This wall is one side of a chip conveyor's casing, from trough to drive head. Sizes in mm: y back from the tank's front, z up from the ground.

- Casing underside: z = 140 from y = 1040 to 772, then 60° up to z = 1507, then level to y = -661. The tank's floor, at z = 140, supports the foot. The floor sheet between the casing's sides follows the same line, but bends at radius 328 at the foot and 180 at the head, both measured at its underside.
- Trough wall: joins at y = 1040, up to z = 368.
- Head cover: at z = 1720.
- Drive shaft, diameter 25: enters from the front at z = 1585, adjustable from y = -567 to -482.
- M10 clamp screw: z = 1590, y = -447 to -362.
- Coolant, 100 l/min: leaves through the wall between y = 761 and 963, z = 260 and 350, into a strainer basket whose rim is at z = 305. Coarse chips and fingers must not pass. Chain pins come within 8 of the inner face, and two rails, 4 thick, cross there 113 and 144 above the floor sheet's underside, and curve with it.

Head and knocks put 650 N on it at the shaft. 200 a year, in emulsion.

A flat S235 plate, 3 thick, serves as casing side and as the beam that carries the head. Laser cutting makes outline, slots and grating in one go; the plate is then welded in and painted.

The incline is 194 deep at its lower end, its weakest section. Fully forward, the shaft is 1.28 m ahead of that section's middle: 650 × 1.28 = 832 Nm. With 3 × 194² / 6 = 18,800 mm³ that is 44 MPa.

The shaft's slot is 30 wide and open at the front, so the shaft slides in sideways with its bearings. It ends 2.5 behind the shaft's rearmost position. The clamp screw has a closed slot of 10.5.

Coolant leaves through 25 columns of upright slots, 5 wide at a pitch of 8. A finger would need to reach 3 + 8 = 11 to the chain, and ISO 13857 asks for 10 at this width. The slots stop short of each rail, which leaves room for its welds. The lower corner stays sharp and stands on the tank's floor.

The model, in CadQuery:

```python
"""Far wall."""

import math
import cadquery as cq

SHEET = 3
BASE_Z = 140  # underside of the trough
TROUGH_H = 156
MID = TROUGH_H / 2  # midway between the two runs, above the underside
INCLINE = 60
FOOT_Y = 772  # where the undersides of trough and incline meet
HEAD_Z = 1507  # underside of the head
HEAD_TOP = 1720
KNEE_Y = FOOT_Y - (HEAD_Z - BASE_Z) / math.tan(math.radians(INCLINE))
MITRE = math.tan(math.radians(INCLINE / 2))
FOOT_R = 328
FOOT_CENTRE = (FOOT_Y + FOOT_R * MITRE, BASE_Z + FOOT_R)
KNEE_R = 180
TROUGH_Y = 1040  # the open trough begins
WALL_FRONT = -661
BROW, THROAT, INSTEP = (104, HEAD_TOP), (793, 491), (TROUGH_Y, 368)  # corners of the side walls' upper edge
BROW_R = 10
SPILLWAY_Y, SPILLWAY_Z = 862, (260, 350)  # the trough's outlet through the far wall: its middle, its sill and its top
SPILL_COLUMNS, SPILL_PITCH, SPILL_SLOT_W = 25, 8, 5  # ISO 13857 allows slots of 6 at 10 from the chain
SPILL_LOW, SPILL_LAND = 72, 5  # its slots begin so far above the underside, and stop so far short of the rails, for their welds
RETURN_RAIL = (113, 4)
TOP_RAIL = (144, 4)
DRIVE_Y, DRIVE_Z = -502, HEAD_Z + MID
TAKE_UP = (-65, 20)  # tighter, which takes up 1.2 % of the chains' length, and slacker, to close them
CLAMP_AT, CLAMP_SLOT, CLAMP_SLOT_W = (120, 5), 159, 10.5
SHAFT_SLOT_W = 30


def row(count, pitch):
    """Evenly spaced places about zero."""
    return [pitch * (k - (count - 1) / 2) for k in range(count)]


def foot_level(y, height):
    """The z at which a course passes y in the lower bend."""
    return FOOT_CENTRE[1] - math.sqrt(max((FOOT_R - height) ** 2 - (FOOT_CENTRE[0] - y) ** 2, 0))


def spillway():
    """A grating of upright slots, under, between and over the return run's rails. It keeps fingers out and coarse chips in, and reaches 45 above the rim of a full basket."""
    edges = [SPILL_LOW, *[height for rail in (RETURN_RAIL, TOP_RAIL) for height in (rail[0] - SPILL_LAND, sum(rail) + SPILL_LAND)], FOOT_R]
    sketch = cq.Workplane("YZ")
    for y in (SPILLWAY_Y + step for step in row(SPILL_COLUMNS, SPILL_PITCH)):
        for under, over in zip(edges[::2], edges[1::2]):
            low, high = max(round(foot_level(y, under)), SPILLWAY_Z[0]), min(round(foot_level(y, over)), SPILLWAY_Z[1])
            if high - low >= 2 * SPILL_SLOT_W:
                sketch = sketch.moveTo(y, (low + high) / 2).rect(SPILL_SLOT_W, high - low)
    return sketch.extrude(SHEET)


wall = (
    cq.Workplane("YZ")
    .polyline([(TROUGH_Y, BASE_Z), INSTEP, THROAT, BROW, (WALL_FRONT, HEAD_TOP), (WALL_FRONT, HEAD_Z), (KNEE_Y, HEAD_Z), (FOOT_Y, BASE_Z)])
    .close()
    .extrude(SHEET)
    .edges(cq.selectors.NearestToPointSelector((SHEET / 2, *BROW)))
    .fillet(BROW_R)
    .edges(cq.selectors.NearestToPointSelector((SHEET / 2, KNEE_Y, HEAD_Z)))
    .fillet(KNEE_R)
)

shaft_slot = (
    cq.Workplane("YZ")
    .moveTo(WALL_FRONT, DRIVE_Z)
    .slot2D(2 * (DRIVE_Y + TAKE_UP[1] - WALL_FRONT) + SHAFT_SLOT_W, SHAFT_SLOT_W)
    .extrude(SHEET)
)
clamp_slot = (
    cq.Workplane("YZ")
    .moveTo(DRIVE_Y + CLAMP_AT[0] + TAKE_UP[0] - 5 + CLAMP_SLOT / 2, DRIVE_Z + CLAMP_AT[1])
    .slot2D(CLAMP_SLOT, CLAMP_SLOT_W)
    .extrude(SHEET)
)

result = wall.cut(shaft_slot).cut(clamp_slot).cut(spillway())
```
